A small slip clutch gives a rubber roller a steady drag. At each end of the roller a nylon flange, 22.2 mm across, turns against a steel face that must stand still; design that face. There are two per cart, so 1,200 a year. It sits on a fixed 12.7 mm pin with one flat, 5.05 mm from the pin's axis, and must slide along it as the nylon wears. One of the two lies at the bottom of a 27 mm bore that turns round it, and is pushed by a coil spring of 19 mm outside and 14.4 mm inside diameter. The clamping force is 112 N, and the nylon drags on each face with about 0.25 N m. Damp and dust reach it.

The part is a flat washer with a D-shaped hole, laser cut from 1.9 mm S235. The flat on the pin stops it turning, so it needs no tab or second fastener.

At 24 mm across it covers the whole 22.2 mm flange, so the nylon can't wear a step at its rim, and it keeps 1.5 mm clear of the turning bore all round. The hole is 13 mm with its flat 5.2 mm from centre. That is 0.3 mm of play on the diameter, enough to slide as the nylon wears, and it leaves a full seat for the spring.

The drag of 0.25 N m acts on the corner of the flat, 3.85 mm from its middle, with about 65 N, which 1.9 mm of steel carries easily.

Tumbling takes off the cutting burr, which would score the nylon. Zinc plating keeps rust from changing the friction.

CAD program (OpenSCAD, mm):

```openscad
// Brake washer.

$fn = 96;

IN = 25.4;
GA14 = 1.9;
PLAY = 0.3;
PIN_D = IN / 2;
BRAKE_WASHER_D = 24;
PIN_FLAT = 5.05;

// A hole for the roller pin; a keyed one follows its flat.
module pin_hole(play, keyed) {
    difference() {
        circle(d = PIN_D + play);
        if (keyed)
            translate([-PIN_D / 2, PIN_FLAT + play / 2])
                square(PIN_D);
    }
}

module washer() {
    linear_extrude(GA14)
        difference() {
            circle(d = BRAKE_WASHER_D);
            pin_hole(PLAY, keyed = true);
        }
}

washer();
```
